The steel plunger of a breaker's trip magnet would cling to the steel frame if it touched it, so it needs a guide that also insulates it from the coil. With the inner face of the frame's lower arm as zero, a fixed 5.5 mm core stands up to 6.4 mm, the coil has a 7.65 mm eye and ends at 14.45, the frame's upper arm has a 7.2 mm eye from 15.4 to 16.6, and a housing stop reaches in from one side to the axis at 19.87. The plunger, 5.5 mm across and 9.5 long, rests against that stop and must slide 4 mm down on a starting pull of little more than 0.22 N, next to a coil that gives off 0.55 W; the yearly need is 600,000.

The plunger needs a smooth, non-magnetic sleeve through the coil and the frame's eye. I mould a thin tube in unfilled flame-retardant PA6.

It stands on the lower arm and is 19.6 mm long, which leaves 0.27 mm under the stop. The plunger's stop therefore keeps the tube in, without a snap.

Space is tight: between a 5.5 mm plunger and a 7.2 mm eye there is 0.85 mm a side. The wall takes 0.6 mm of it and always keeps that much between plunger and frame.

Bore and outside both taper by 0.5° toward the bottom, so the wall stays even and the long core pulls out. The bore runs from 5.95 mm at the top to 5.61 at the bottom, where it still clears the fixed core by 0.05 mm a side.

A flange at the top, 9.2 mm across and 0.9 thick, carries the parting line and the gate, which keeps both off the sliding bore.

The model, in build123d:

```python
"""Bobbin. Runs through the eye of the yoke, the magnet's steel frame, and guides the plunger, which would cling to bare steel. The plunger's stop keeps it in.
z runs up the magnet's axis; its zero is 2.4 mm above the inner face of the yoke's lower arm, on which the bobbin stands."""

from math import radians, tan
from build123d import *

DRAFT = 0.5
YOKE = (-39.4, -3.6, -27.1, 14.2)  # outside: y, z, y, z
YOKE_T = 1.2
BOBBIN_D, BOBBIN_BORE, BOBBIN_TOP = 7.15, 5.95, 17.2
BOBBIN_FLANGE = (9.2, 0.9)  # across, thick
CUT = Mode.SUBTRACT


def boss(at, d, start, end, draft=0, mode=Mode.ADD, plane=Plane.YZ):
    """Feature: a round boss or hole."""
    high, base = abs(end - start), (Align.CENTER, Align.CENTER, Align.MIN)
    with Locations(Plane(plane.from_local_coords((*at, start)), z_dir=plane.z_dir * (end - start))):
        if draft:
            Cone(d / 2, d / 2 - high * tan(radians(draft)), high, align=base, mode=mode)
        else:
            Cylinder(d / 2, high, align=base, mode=mode)


flange, thick = BOBBIN_FLANGE
with BuildPart() as bobbin:
    boss((0, 0), flange, BOBBIN_TOP - thick, BOBBIN_TOP, plane=Plane.XY)
    boss((0, 0), BOBBIN_D, BOBBIN_TOP - thick, YOKE[1] + YOKE_T, DRAFT, plane=Plane.XY)
    boss((0, 0), BOBBIN_BORE, BOBBIN_TOP, YOKE[1] + YOKE_T, DRAFT, CUT, Plane.XY)

result = bobbin.part
```
